- Keeps a splined pinion from creeping off its shaft as the drive reverses. The straight teeth give no steady thrust.
- Datum: the floor of a recess in the pinion's end, 31 mm in diameter and 7.5 mm deep. The pinion's bore there is 23 mm, with six spline grooves out to 28.3 mm.
- The shaft ends 0.5 mm below the datum and has an M8 thread.
- An M8 button-head screw, its head 14 mm wide and 4.4 mm high, clamps with up to 2 kN. The head must not stand out of the recess, as a wall is 0.5 mm beyond.
- Turns with the pinion, in grease.
- 400 needed yearly.

The recess decides most of this. Its 7.5 mm depth less the 4.4 mm screw head leaves at most 3.1 mm. A thickness of 2.5 mm keeps the head 0.6 mm below the pinion's end.

The outside is 30 mm, which drops into the 31 mm recess and reaches past the spline grooves to solid metal all round. The hole is 9 mm, the normal clearance for M8. Because the shaft stops 0.5 mm short, the washer presses on the pinion and not on the shaft.

The head presses at a radius of 7 mm and the pinion supports the washer from 11.5 mm. With 2 kN, a section across the middle sees 2.9 N m on 22 mm³, or about 130 MPa. Plain S355 is enough and needs no hardening.

It is a flat ring, so it is laser cut, tumbled to take off the burr that would lift it from its seat, and blackened.

The model, in FreeCAD:

```python
"""Pinion washer."""

import FreeCAD as App
import Part
from FreeCAD import Vector

CLEAR = {3: 3.4, 4: 4.5, 5: 5.5, 6: 6.6, 8: 9, 10: 11, 12: 13.5}  # clearance holes for metric screws, by thread size
PINION_WASHER = (30, 2.5)
outside = PINION_WASHER[0]
bore = CLEAR[8]
length = PINION_WASHER[1]
edge = 0

body = Part.makeCylinder(outside / 2, length)
body = body.cut(Part.makeCylinder(bore / 2, length))
if edge:
    body = body.makeChamfer(edge, [e for e in body.Edges if isinstance(e.Curve, Part.Circle)])

result = body
Part.show(result)
```
